- Job: insulate an earthed 10 mm steel rod from the column of metal parts threaded over it.
- Around it: rings with bores of 17 or 18 mm, and plate ears with open slots 17 mm wide.
- At each end: a porcelain piece with a 17 mm recess, 17 mm deep. The two recess floors are 436 mm apart. The nearest metal ring starts 1 mm outside each recess mouth.
- The column is squeezed with 5 kN and settles a little in service. None of that force may reach this part.
- Voltage: 660 V, tested at 2.5 kV for 60 s. Keep at least 12 mm of surface between column and rod, wherever the part slides.
- Heat: bare wire at up to 350 °C, about 20 mm away.
- Quantity: 4,000 a year.

Heat rules out plastic tube, and a ceramic tube this long and thin could crack under vibration. Mica paper bonded with silicone stands 500 °C. It is rolled on a mandrel, cured and cut, which asks for nothing but a plain tube.

The bore is 10.5 mm, to slide over the rod. The outside is 16 mm, to pass through the 17 mm bores. That leaves a 2.75 mm wall.

The length is 430 mm, 6 mm short of the distance between the recess floors. The column can settle without loading the tube. If the tube slides fully to one end, the other end still reaches 11 mm into its recess. From the nearest ring the path is then 1 + 11 mm along the outside and 2.75 mm across the end, 14.7 mm in all.

The model, in OpenSCAD:

```openscad
// Sleeve.

$fn = 96;

SHEET = 2;
ELEMENTS = 10;
PITCH = 40;
TOP_PLATE = 483;
COLLAR_H = 14;
CUSHION_T = 1;
// mica between the earthed rod and the plates, too short to take the squeeze
SLEEVE_D = 16;
SLEEVE_BORE = 10.5;
SLEEVE_PLAY = 6;
RECESS = 17;
M16_WASHER = [17, 30, 2];

function plate_z(n) = TOP_PLATE - (n - 1) * PITCH;

STACK_Z = (TOP_PLATE + plate_z(ELEMENTS)) / 2;
TO_COLLAR = TOP_PLATE - STACK_Z + SHEET / 2 + CUSHION_T + M16_WASHER[2] + COLLAR_H / 2;
TO_RECESS = TO_COLLAR + COLLAR_H / 2 + M16_WASHER[2] + CUSHION_T + RECESS;
bore = SLEEVE_BORE;
outside = SLEEVE_D;
height = 2 * TO_RECESS - SLEEVE_PLAY;

linear_extrude(height = height)
    difference() {
        circle(d = outside);
        circle(d = bore);
    }
```
